- Holds the front window of an outdoor telescope and presses it on its seal. It comes off to change the window.
- Datum: the shoulder on the front of the telescope's aluminium tube, which is 152 mm across.
- Tube nose: male thread M126 x 1 from 3 to 11 mm in front of the shoulder, where the nose ends.
- Window: glass, 118 across and 8 thick. Its front face belongs 17 mm in front of the shoulder; the O-ring behind it is then squeezed by 0.4.
- Clear opening: at least 110 mm.
- Rain, sun, -20 to +55 °C; the glass must not be pinched at the rim in the cold.
- Quantity: 24 a year.

What matters is that the window's position doesn't depend on how hard someone tightens. So the bezel screws down until its rear face meets the tube's shoulder, and its lip then stands exactly 17 mm in front. The O-ring gets its 0.4 mm of squeeze every time.

The lip is 3 mm thick and open to 111, so it covers 3.5 mm of the glass all round. The bore round the window is 118.6. Over 40 degrees of cooling, aluminium shrinks about 0.07 mm more than glass on this diameter, so 0.6 of play is ample.

The thread runs 9 mm deep from the back, of which 6 engage, and ends in a relief. Outside, the ring is 144 across, then steps down to 132. All of it is round, so I turn it from 6061-T6, like the tube, and paint it.

CAD program (CadQuery, mm):

```python
"""Bezel. z points forward, out of the telescope; the tube's shoulder is at z = 49."""

import cadquery as cq

LEAD_IN = 0.5
TUBE_L = 49
NOSE_THREAD = 126
NOSE_END = 60
WINDOW_D, WINDOW_T, WINDOW_AT = 118, 8, 58
BEZEL_D, BEZEL_STEP, BEZEL_FRONT_D, BEZEL_END, APERTURE = 144, 63, 132, 69, 111


def disc(diameter, start, end):
    """Round disc about z, from z = start to z = end."""
    return cq.Workplane("XY", origin=(0, 0, start)).circle(diameter / 2).extrude(end - start)


rim = disc(BEZEL_D, TUBE_L, BEZEL_STEP).edges("%CIRCLE").chamfer(LEAD_IN)
front = disc(BEZEL_FRONT_D, TUBE_L, BEZEL_END).edges(">Z").chamfer(LEAD_IN)

bezel = (
    rim.union(front)
    .cut(disc(NOSE_THREAD, TUBE_L, NOSE_END - 2))
    .cut(disc(NOSE_THREAD + 0.6, NOSE_END - 2, NOSE_END + 1))
    .cut(disc(WINDOW_D + 0.6, NOSE_END + 1, WINDOW_AT + WINDOW_T))
    .cut(disc(APERTURE, WINDOW_AT + WINDOW_T, BEZEL_END))
)

# lead-ins on both ends of the aperture and at the mouth of the nose thread
bezel = bezel.edges(cq.selectors.RadiusNthSelector(0)).chamfer(LEAD_IN)
bezel = bezel.faces("<Z").edges(cq.selectors.RadiusNthSelector(0)).chamfer(LEAD_IN)

result = bezel
```
